- Task: seal six wires where they leave a motor's body, and hold two leads in their outlet.
- Datum: the outlet's seat, z = 0 upward; x runs along the motor toward its shaft end, from the outlet's middle; y across.
- Seat: flat metal from x = 3.5 to 10.5. Behind that lies a finned housing with lengthwise grooves, so water can get under the outlet there.
- Wire slot in the flat part: centred at x = 7, 3.2 mm along x, 20 mm along y, 12 mm deep. Six 1.5 mm cores rise through it.
- Leads: 6.5 mm at y = 5.5 and 6 mm at y = -5.5, both at z = 5.5, leaving toward minus x. Crimped rings on their sheaths, 8.5 and 8 mm across, end at x = -5.5.
- Metal cap, 21 x 42 mm: underside at z = 0.8, feet beyond x = 3.7 and y = ±13.4. Cavity from x = -8.5, its roof at z = 10.2; two arched openings of 4.5 mm radius.
- IP65 inside the motor; 20,000 a year.

The grooved housing under two thirds of the outlet rules out a watertight gasket there. The real barrier therefore has to sit in the wire slot, and the rest need only turn splashes away.

A stopper reaches 5 mm down into the slot. It is 0.2 mm oversize a side, so the slot presses it round the six cores, which pass through 1.5 mm holes at 3 mm pitch. Its lower edge is chamfered to start it.

Above it lies a 1 mm sheet, squeezed to 0.8 mm under the cap and cut away round the cap's feet, so that metal meets metal there.

Two grommets fill the arches, also 0.2 mm oversize, with holes 0.4 mm smaller than their leads. A 1.5 mm flange joins them inside the cavity and bears on the cap's wall. The crimped rings are 8.5 and 8 mm across and the arches 9 mm wide, so against rubber alone a hard pull can draw a ring into its arch and load the thin cores, the earth among them. A zinc-plated steel plate therefore stands between rings and flange, 1.5 mm thick and 26 x 8.5 mm, with holes of 6.7 and 6.2 mm for the leads. Neither ring passes its hole, and the plate reaches 3 mm past the arches at either end, so it can't be drawn in itself. It goes on the leads before the rings are crimped, and the thin flange leaves it room with the rings still ending at x = -5.5.

NBR stands coolant, and one pressing makes stopper, sheet and grommets together.

CAD program (FreeCAD, mm):

```python
"""Power outlet seal. Its stopper seals the six cores in the plate's slot; its sheet and grommets keep splashes out of the cap."""

import math
import FreeCAD as App
import Part
from FreeCAD import Vector

PLATE_T = 7  # along x: the plate whose flat top is the seat, with the wire slot in it
CORE_DRAFT = 3
ROOT_R = 0.6
LEAD_IN = 0.5
LEAD_SLOT = (20, 3.2)
GASKET_T, GASKET_SET = 1, 0.8  # free and squeezed
GASKET_UNDERSIDE = (GASKET_SET - GASKET_T) / 2
POWER_CAP = (21, 42, 12)
POWER_CAP_R = 2.5
POWER_CAP_WALL = 2
POWER_CAP_FOOT = (3.7, 13.4)  # inner corner of the two feet that it stands on
POWER_GROMMET = (-5.5, 5.5, 4.5)  # to x with the steel plate, height of the cables, radius
POWER_LEAD_Y, BRAKE_LEAD_Y = 5.5, -5.5
SLOT_X = (POWER_CAP[0] - PLATE_T) / 2
POWER_LEAD_D = 6.5
BRAKE_LEAD_D = 6
CORE_WIRE_D = 1.5
CORE_PITCH = 3  # in the lead slot
STOPPER_L = 5  # of the rubber in the lead slot
SQUEEZE = 0.2  # a side: of that stopper, of the grommets, and of their holes on the leads
GASKET_GAP = 0.2  # beside the cap's feet
PULL_PLATE_T = 1.5  # steel, between the leads' rings and the flange


def slope(degrees):
    return math.tan(math.radians(degrees))


def outline(points):
    """A closed polygon; a point's fourth number is the radius of that corner."""
    corners = [Vector(*p[:3]) for p in points]
    rounds = []
    for i, corner in enumerate(corners):
        radius = points[i][3] if len(points[i]) > 3 else 0
        before = (corners[i - 1] - corner).normalize()
        after = (corners[(i + 1) % len(corners)] - corner).normalize()
        half_angle = before.getAngle(after) / 2
        setback = radius / math.tan(half_angle)
        middle = corner + (before + after).normalize() * (radius / math.sin(half_angle) - radius)
        rounds.append((radius, corner + before * setback, middle, corner + after * setback))
    edges = []
    for i, (radius, start, middle, end) in enumerate(rounds):
        if radius:
            edges.append(Part.Arc(start, middle, end).toShape())
        edges.append(Part.LineSegment(end, rounds[(i + 1) % len(rounds)][1]).toShape())
    return Part.Face(Part.Wire(edges))


def arch(centre, height, radius, x):
    """A round-topped opening with drafted sides that stands on z = 0."""
    foot, top = radius + height * slope(CORE_DRAFT), height + radius
    head = foot - top * slope(CORE_DRAFT)
    return outline([
        (x, centre - foot, 0),
        (x, centre + foot, 0),
        (x, centre + head, top, radius - 0.2),
        (x, centre - head, top, radius - 0.2),
    ])


POWER_LEADS = ((POWER_LEAD_Y, POWER_LEAD_D), (BRAKE_LEAD_Y, BRAKE_LEAD_D))
IN_SLOT = {core: (k - 2.5) * CORE_PITCH for k, core in enumerate(("brake 1", "brake 2", "W", "U", "V", "earth"))}

length, width, height = POWER_CAP
end, axis, radius = POWER_GROMMET

# a flange, which takes the leads' pull from the steel plate to the cap
rear, top = POWER_CAP_WALL - length / 2, axis + radius + SQUEEZE
side = POWER_CAP_FOOT[1]
flange = outline([
    (rear, -side, GASKET_SET),
    (end, -side, GASKET_SET),
    (end, -side, top),
    (rear + (top - GASKET_SET) * slope(CORE_DRAFT), -side, top, ROOT_R),
]).extrude(Vector(0, 2 * side, 0))

# the sheet, clear of the cap's two feet
foot_x, foot_y = (size - GASKET_GAP for size in POWER_CAP_FOOT)
z = GASKET_UNDERSIDE
sheet = outline([
    (-length / 2, -width / 2, z, POWER_CAP_R),
    (foot_x, -width / 2, z),
    (foot_x, -foot_y, z, 1),
    (length / 2, -foot_y, z),
    (length / 2, foot_y, z),
    (foot_x, foot_y, z, 1),
    (foot_x, width / 2, z),
    (-length / 2, width / 2, z, POWER_CAP_R),
]).extrude(Vector(0, 0, GASKET_T))

# the stopper
slot_r = LEAD_SLOT[1] / 2 + SQUEEZE
slot_y = LEAD_SLOT[0] / 2 + SQUEEZE - slot_r
bottom = GASKET_UNDERSIDE - STOPPER_L
a = Vector(SLOT_X + slot_r, -slot_y, bottom)
b = Vector(SLOT_X + slot_r, slot_y, bottom)
c = Vector(SLOT_X - slot_r, slot_y, bottom)
d = Vector(SLOT_X - slot_r, -slot_y, bottom)
slot = Part.Wire([
    Part.LineSegment(a, b).toShape(),
    Part.Arc(b, Vector(SLOT_X, slot_y + slot_r, bottom), c).toShape(),
    Part.LineSegment(c, d).toShape(),
    Part.Arc(d, Vector(SLOT_X, -slot_y - slot_r, bottom), a).toShape(),
])
stopper = Part.Face(slot).extrude(Vector(0, 0, STOPPER_L))
stopper = stopper.makeChamfer(LEAD_IN, [e for e in stopper.Edges if e.BoundBox.ZMax < bottom + 0.01])

grommets = [
    arch(y, axis, radius + SQUEEZE, end - 1).extrude(Vector(-(end - 1 + length / 2), 0, 0))
    for y, _ in POWER_LEADS
]
seal = flange.multiFuse([sheet, stopper] + grommets).removeSplitter()

for y in IN_SLOT.values():
    seal = seal.cut(Part.makeCylinder(CORE_WIRE_D / 2, STOPPER_L + GASKET_T + 2, Vector(SLOT_X, y, bottom - 1)))
for y, lead_d in POWER_LEADS:
    seal = seal.cut(Part.makeCylinder(lead_d / 2 - SQUEEZE, length, Vector(0, y, axis), Vector(-1, 0, 0)))

# room for the steel plate, above the sheet
seal = seal.cut(Part.makeBox(
    PULL_PLATE_T, width, height, Vector(end - PULL_PLATE_T, -width / 2, GASKET_UNDERSIDE + GASKET_T)
))

result = seal.removeSplitter()
Part.show(result)
```
